Close off the ends of a welded track beam. The beam is a steel box tube, 300 mm wide and 400 mm high, with a 10 mm wall and 20 mm outer corner radii. Both ends are sawn square. The closure goes on before the beam goes into the furnace for stress relief at about 600 °C, and no other opening can be relied on at that stage.

It carries no working load, but it should keep the tube's end square and keep dirt out. Nothing may stand outside the 300 × 400 mm outline, or project more than 15 mm from the sawn end. Afterwards the beam is painted and works indoors among welding spatter. Each track has two ends, so 240 a year.

The plate lies on the sawn end rather than inside the tube, so it needs no fitting. At 290 × 390 mm it reaches to the middle of the 10 mm wall. That leaves a 5 mm ledge all round for a fillet weld that stays inside the tube's outline. The 15 mm corner radius follows the tube's 20 mm at the same distance.

S235 sheet 8 mm thick, laser cut, welds well to the wall and holds the end square.

A 10 mm hole in the middle is the vent. Sealed air heated from 20 to 600 °C would rise to about 3 bar absolute. The 2 bar over outside pressure would push on the 280 × 380 mm opening with about 21 kN. Left open afterwards, the hole would let dust and spatter into the beam, and the plate alone doesn't prevent that. So a bought tapered rubber plug for a 10 mm hole is pushed in once the beam has cooled from the furnace, before it is painted. Its head stands at most 7 mm proud of the 8 mm plate, which keeps it within 15 mm of the sawn end. The outer edges are broken by 0.3 mm for handling and paint.

The part in build123d (millimetres):

```python
"""End plate."""

from build123d import *

BREAK = 0.3


def break_edges(faces):
    chamfer([edge for face in faces for edge in face.outer_wire().edges()], BREAK)


BEAM_DEPTH, BEAM_HEIGHT, BEAM_WALL, TUBE_CORNER = 300, 400, 10, 20
END_PLATE_THICK, VENT = 8, 10

with BuildPart() as plate:
    with BuildSketch():
        RectangleRounded(BEAM_DEPTH - BEAM_WALL, BEAM_HEIGHT - BEAM_WALL, TUBE_CORNER - BEAM_WALL / 2)
        Circle(VENT / 2, mode=Mode.SUBTRACT)  # vent for the furnace, shut with a rubber plug once the beam has cooled
    extrude(amount=END_PLATE_THICK)
    break_edges(plate.faces().filter_by(Plane.XY))

result = plate.part
```
